Behind the rear bulkhead of our announcement drone sits a bay with a landing camera and a rangefinder, which look down. Please design the fairing that closes it above and behind; 50 a year.

Datum: body centre, y aft, z up from the belly. The bulkhead face is at y 150 and is free above a sill at z 68. It has M3 threads at x ±54, z 116. Below the sill the hull runs on to a face at y 189, with one M3 thread at x 0, z 14. At y 150 the hull is 184 mm wide and its top is at z 137.

Sensor leads curve through the space up to z 75 and y 175. The rear propellers sweep 381 mm circles about x ±198, y 343, at z 77 to 82: stay 10 mm clear. Rain and air loads are light. The bay drains through the hull floor.

This is a light, double-curved fairing with no load but air, so it is a 1.5 mm shell of sintered PA12, painted. At 50 a year it needs no tool.

It carries on the hull's lines from y 150 and tapers to a rounded end at y 202. The taper keeps it more than 10 mm from both propeller circles. Inside it is open towards the bulkhead, which leaves the sensor leads their curve.

Three M3 screws hold it, all driven from behind. The upper two go through solid 11 mm columns, joined by a 1.5 mm flange that lies on the bulkhead. The lower one has an 11 mm boss that shows under the chin, because the shell is too shallow there to hide it. Each screw clamps 5 mm of nylon. A 0.5 mm gap at the sill lets the screwed faces seat first.

The model, in build123d:

```python
"""Tail cover."""

from functools import cache
from math import cos, hypot, pi, radians, sin
from build123d import *

CLEAR = {2: 2.4, 3: 3.4, 4: 4.5, 6: 6.6}
BODY_ROWS = [
    (-202, 65, 18, 98, 42, 2.1, 4),
    (-180, 80, 11, 120, 58, 2.1, 4),
    (-150, 94, 7, 140, 79, 2.2, 4),
    (-100, 101, 5, 160, 96, 2.1, 4.5),
    (-50, 104, 4, 172, 104, 2, 5),
    (0, 104, 4, 176, 106, 2, 5),
    (50, 104, 4, 172, 104, 2, 5),
    (100, 101, 5, 159, 96, 2.1, 4.5),
    (150, 92, 7, 137, 77, 2.2, 4),  # tail
    (180, 75, 11, 109, 55, 2.1, 4),
    (202, 55, 18, 84, 42, 2.1, 4),
]
SKIN = 1.5
SEAM = 0.5
COVER_Y, CHIN_Y, SILL_Z = 150, 189, 68
BROW_Z, BROW_W, BROW_DEPTH = 106, 6, 3  # the channel over the nose cover's brow
BROW_SCREWS, CHIN_SCREW, COVER_GRIP = [(-54, 116), (54, 116)], (0, 14), 5
CUT = Mode.SUBTRACT


def bosses(points, d, low, high, plane=Plane.XY, mode=Mode.ADD):
    with BuildSketch(plane.offset(low)) as sketch:
        with Locations(*points):
            Circle(d / 2)
    extrude(sketch.sketch, high - low, dir=plane.z_dir, mode=mode)


def holes(points, d, low, high, plane=Plane.XY):
    bosses(points, d, low, high, plane, CUT)


def slab(width, depth, low, high, at=((0, 0),), r=0, plane=Plane.XY, mode=Mode.ADD):
    with BuildSketch(plane.offset(low)) as sketch:
        with Locations(*at):
            RectangleRounded(width, depth, r) if r else Rectangle(width, depth)
    extrude(sketch.sketch, high - low, dir=plane.z_dir, mode=mode)


def facing(angle, z=0):
    """An upright plane through the centre whose normal points out at that angle; its y is up."""
    return Plane((0, 0, z), (-sin(radians(angle)), cos(radians(angle)), 0), (cos(radians(angle)), sin(radians(angle)), 0))


RIGHT, TAIL, LEFT, NOSE = (facing(angle) for angle in (0, 90, 180, 270))


def body_section(y, half, bottom, top, widest, above, below):
    points = []
    for k in range(32):
        across, up = sin(k * pi / 16), -cos(k * pi / 16)
        height, power = (top - widest, above) if up > 0 else (widest - bottom, below)
        reach = (abs(across) ** power + abs(up) ** power) ** (-1 / power)
        points.append(Vector(half * across * reach, y, widest + height * up * reach))
    return Wire([Edge.make_spline(points, periodic=True, parameters=list(range(33)))])


@cache
def body(inset=0):
    """The body's outer form, or the form that lies so far inside it."""
    sections, last = [], len(BODY_ROWS) - 1
    for k, (y, half, bottom, top, *rest) in enumerate(BODY_ROWS):
        before, after = BODY_ROWS[max(k - 1, 0)], BODY_ROWS[min(k + 1, last)]
        side, floor, roof = (inset * hypot(1, (after[i] - before[i]) / (after[0] - before[0])) for i in (1, 2, 3))
        sections.append(body_section(y + inset * ((k == 0) - (k == last)), half - side, bottom + floor, top - roof, *rest))
    return Solid.make_loft(sections)


def cover_zone(end, gap=0):
    with BuildPart() as zone:
        slab(300, 200, COVER_Y, 260, [(0, SILL_Z + gap + 100)], plane=end)
        slab(300, 400, CHIN_Y, 260, plane=end)
    return zone.part


def cover_room(end):
    with BuildPart() as room:
        add(body(SKIN))
        slab(300, 200, COVER_Y - 1, COVER_Y + SKIN, [(0, SILL_Z + 137)], plane=end, mode=CUT)  # flange along the brow
        holes(BROW_SCREWS, 11, COVER_Y - 1, 260, end)
        if end is NOSE:
            add(brow_channel(SKIN), mode=CUT)
    return room.part


def brow_channel(wall=0):
    with BuildPart() as channel:
        slab(300, 100, COVER_Y, COVER_Y + BROW_W + wall, [(0, BROW_Z - wall + 50)], plane=NOSE)
        add(body(BROW_DEPTH + wall), mode=CUT)
    return channel.part


end = TAIL

with BuildPart() as cover:
    add(body())
    fillet(cover.faces().filter_by(GeomType.PLANE).edges(), 4)
    add(cover_zone(end, SEAM), mode=Mode.INTERSECT)
    add(cover_room(end), mode=CUT)
    if end is NOSE:
        add(brow_channel(), mode=CUT)
    bosses([CHIN_SCREW], 11, CHIN_Y, CHIN_Y + 11, end)
    for points, face in ((BROW_SCREWS, COVER_Y), ([CHIN_SCREW], CHIN_Y)):
        holes(points, CLEAR[3], face, face + COVER_GRIP, end)
        holes(points, 7, face + COVER_GRIP, 260, end)

result = cover.part
```
